Inside the far end of a carriage, a lifted cover band must be led down and pressed back into its slot. Datum: x from the carriage's middle, y from the band's middle, z from the frame's top face, mm.

The band is 11.8 wide. Seated, its top is at z=0 at the edges and 0.5 over the middle 5. It comes down from 7.7 higher at x=14 and is seated at x=52. Its edges need pressing, by about 3 N; its middle must stay free to bow.

The carriage ends at x=60. Its tunnel has a roof at z=8.5, a guide block's upright side at y=7.4 and, beyond x=49, a sloping wall from y=-6.9 at z=2 to y=-2.8 at the roof. In the roof are an M3 thread at (55,1.4) and a 2.5 mm hole, 2.5 deep, at (36,1.4).

The band slides past at 0.5 m/s, both ways, for 5,000 km. 1,500 a year.

It rubs on the band all its life, so it is acetal, and its ramp and curved hollow suit injection moulding, with 1° of draft.

The underside is a ramp from x = 26, just under the roof, down 7.3 mm to x = 52. There two runners, 4.9 to 5.7 mm from the middle, stand 0.1 mm above the seated band's edges and push them home. The space between them is hollow, and the end wall clears the crown by 0.3 mm, so the band can bow. At the outer end the underside rises 0.4 mm as a lead-in for the return stroke.

Roof and end wall are 1.6 mm thick. At the outer end the outside follows the tunnel's sides with 0.25 mm of gap, including the sloping one. A 2.4 mm peg locates the inner end in the roof, and one M3 screw, its head inside the hollow, holds the outer end.

CAD program (build123d, mm):

```python
"""Band deflector. For the far end of the slide's tunnel; x = 0 is the slide's middle, y = -9.4 the band's middle and z = 52.5 the frame's top face."""

from collections import namedtuple
from math import hypot, radians, tan
from build123d import *

Z = Vector(0, 0, 1)
DRILL_POINT = 140
FLAT = 180
Bore = namedtuple("Bore", "steps lead_in point", defaults=(0, DRILL_POINT))  # steps: (diameter, depth) from the mouth inward
GUIDE_Y = 18
BAND_Y = -9.4
PROFILE_H = 52.5
BLOCK_W = 40
BAND_W, BAND_CROWN, BAND_CROWN_W = 11.8, 0.5, 5
BAND_TOP = PROFILE_H + BAND_CROWN
LIFT_END = 52
SLIDE_L = 120
SLIDE_BOTTOM = 54.5
BLOCK_DATUM_Y = GUIDE_Y - BLOCK_W / 2
TUNNEL_TOP, TUNNEL_TOP_Y, TUNNEL_FOOT_Y = 61, -12.2, -16.3
DEFLECTOR_TIP, DEFLECTOR_TIP_T = 26, 0.4  # its inner end, from the slide's middle
DEFLECTOR_WALL, DEFLECTOR_GAP, DEFLECTOR_DRAFT, DEFLECTOR_R = 1.6, 0.25, 1, 0.5
RUNNER_IN, RUNNER_OUT, RUNNER_GAP, CROWN_GAP = 4.9, 5.7, 0.1, 0.3  # from the band's middle
DEFLECTOR_RIM, DEFLECTOR_LEAD_IN = PROFILE_H + 0.6, 0.4
DEFLECTOR_SCREW_AT, DEFLECTOR_PEG_AT = (55, -8), (36, -8)
PEG_D = 2.4
PEG_H = 1.8


def facing(point, outward):
    """A place whose z axis points outward."""
    return Location(Plane(origin=point, z_dir=outward))


def point_length(d, angle=DRILL_POINT):
    return 0 if angle == FLAT else d / 2 / tan(radians(angle / 2))


def spun(outline):
    """A solid of revolution about z, from (radius, z) corners."""
    with BuildPart() as solid:
        with BuildSketch(Plane.XZ):
            with BuildLine():
                Polyline(outline, close=True)
            make_face()
        revolve(axis=Axis.Z)
    return solid.part


def cutter(bore):
    """The room that a hole takes, with its mouth at the origin and its depth along -z."""
    mouth, last_d = bore.steps[0][0] / 2, bore.steps[-1][0]
    outline, z = [(0, 0)], -bore.lead_in
    if bore.lead_in:
        outline.append((mouth + bore.lead_in, 0))
    for d, depth in bore.steps:
        outline += [(d / 2, z), (d / 2, -depth)]
        z = -depth
    return spun([*outline, (0, z - point_length(last_d, bore.point))])


def holes(bore, points, outward):
    """Cuts a hole at each point of the part being built."""
    tool = cutter(bore)
    with Locations([facing(p, outward) for p in points]):
        add(tool, mode=Mode.SUBTRACT)


def symmetric(half, middle=0):
    """A whole outline from the corners of its right half."""
    return [(middle + a, b) for a, b in half] + [(middle - a, b) for a, b in reversed(half)]


def outline_face(corners):
    with BuildSketch() as sketch:
        with BuildLine():
            Polyline(corners, close=True)
        make_face()
    return sketch.sketch


def deflector_body(hollow=False):
    """Its drafted outside, or the hollow between its runners. The side toward -y follows the tunnel's slope."""
    lean, draft, wall = (TUNNEL_TOP_Y - TUNNEL_FOOT_Y) / (TUNNEL_TOP - SLIDE_BOTTOM), tan(radians(DEFLECTOR_DRAFT)), DEFLECTOR_WALL * hollow
    slope_top = TUNNEL_TOP_Y + (DEFLECTOR_GAP + wall) * hypot(1, lean)
    knee = TUNNEL_TOP - (slope_top - BAND_Y + RUNNER_IN) / lean
    with BuildPart() as body:
        for z in [PROFILE_H, *[knee] * hollow, TUNNEL_TOP - wall]:
            inset, front, back = (z - PROFILE_H) * draft, slope_top - (TUNNEL_TOP - z) * lean, BLOCK_DATUM_Y - DEFLECTOR_GAP
            if hollow:
                front, back = max(front, BAND_Y - RUNNER_IN) - (z < knee) * (knee - z) * draft, BAND_Y + RUNNER_IN
            with BuildSketch(Plane.XY.offset(z)):
                with Locations((DEFLECTOR_TIP + inset, front)):
                    Rectangle(SLIDE_L / 2 - DEFLECTOR_TIP - wall - 2 * inset, back - inset - front, align=Align.MIN)
        loft(ruled=True)
        if hollow:
            fillet(body.edges() - body.faces().sort_by(Axis.Z)[0].edges(), DEFLECTOR_R)
    return body.part


def under_deflector(past=1):
    """All that lies under it and so far round it: a ramp from the tunnel's roof down to the runners, and a lead-in at the outer end."""
    over_band = lambda y: PROFILE_H + BAND_CROWN * (BAND_W / 2 - y) / (BAND_W - BAND_CROWN_W) * 2 + RUNNER_GAP
    side, runner = BAND_W / 2 + 2 + past, [(y, over_band(y)) for y in (RUNNER_OUT, RUNNER_IN)]
    rim = [(side, DEFLECTOR_RIM), (RUNNER_OUT + DEFLECTOR_RIM - runner[0][1], DEFLECTOR_RIM), *runner, (BAND_CROWN_W / 2, BAND_TOP + CROWN_GAP)]
    end, rise = SLIDE_L / 2, TUNNEL_TOP - DEFLECTOR_TIP_T - BAND_TOP - CROWN_GAP
    stations = [(DEFLECTOR_TIP - past, rise), (DEFLECTOR_TIP, rise), (LIFT_END, 0), (end - DEFLECTOR_WALL + 0.3, 0), (end, DEFLECTOR_LEAD_IN), (end + past, DEFLECTOR_LEAD_IN)]
    with BuildPart() as room:
        for x, up in stations:
            with BuildSketch(Plane.YZ.offset(x)):
                add(outline_face(symmetric([(side, PROFILE_H - past), *((y, z + up) for y, z in rim)], BAND_Y)))
        loft(ruled=True)
    return room.part


DEFLECTOR_HOLE = Bore(((3.4, DEFLECTOR_WALL),), 0, FLAT)

with BuildPart() as deflector:
    add(deflector_body())
    add(deflector_body(hollow=True), mode=Mode.SUBTRACT)
    add(under_deflector(), mode=Mode.SUBTRACT)
    with Locations((*DEFLECTOR_PEG_AT, TUNNEL_TOP)):
        Cone(PEG_D / 2, PEG_D / 2 - PEG_H * tan(radians(DEFLECTOR_DRAFT)), PEG_H, align=(Align.CENTER, Align.CENTER, Align.MIN))
    holes(DEFLECTOR_HOLE, [(*DEFLECTOR_SCREW_AT, TUNNEL_TOP)], Z)

result = deflector.part
```
